The gripper of a small robot is held at a fixed angle to its forearm by a tie from the elbow to an upright above the wrist. The two parallel axes are 108 mm apart. At the elbow the tie turns on a brass bush 4.95 mm in diameter and 4.3 mm long, with a 12 mm flange; at the upright an M3 screw clamps it, and both seats lie in one plane. A jammed gripper pulls the tie with about 11 N. Make 100 a year for indoor use, with no tooling.

The pull is light and both seats share a plane, so a flat PLA strip does the job. It is printed solid because a screw squeezes its front eye.

The two ends work differently. The elbow eye is reamed to 5 mm and runs on its bush, with the 4 mm plate leaving 0.3 mm of end float. The front hole is 3.2 mm and never turns, so its screw can be drawn tight to take out play.

Each eye has a 7 mm radius, which leaves 4.5 mm of plastic round the reamed hole. The bar between them is 11 mm wide and lies 2.5 mm to one side of the line of the holes. In a jam it carries 11/(11 × 4) = 0.25 MPa from the direct pull, and the offset adds 11 × 2.5/(4 × 11²/6) = 0.34 MPa. Strength does not set this section.

The model, in build123d:

```python
"""Upper link."""

from build123d import *

LEAD_IN = 0.3
PIVOT_HOLE = 5
BUSH_BORE = 3.2
LINK_T = 4
UPPER_LINK_L, UPPER_BAR, UPPER_EYE_R = 108, (-3, 8), 7

with BuildPart() as link:
    with BuildSketch():
        with Locations((UPPER_LINK_L / 2, sum(UPPER_BAR) / 2)):
            RectangleRounded(UPPER_LINK_L + 2 * UPPER_EYE_R - 1, UPPER_BAR[1] - UPPER_BAR[0], 4)
        with Locations((0, 0), (UPPER_LINK_L, 0)):
            Circle(UPPER_EYE_R)
    extrude(amount=LINK_T)
    with Locations((0, 0, LINK_T)):
        CounterSinkHole(PIVOT_HOLE / 2, PIVOT_HOLE / 2 + LEAD_IN, counter_sink_angle=90)
    with Locations((UPPER_LINK_L, 0, LINK_T)):
        CounterSinkHole(BUSH_BORE / 2, BUSH_BORE / 2 + LEAD_IN, counter_sink_angle=90)

result = link.part
```
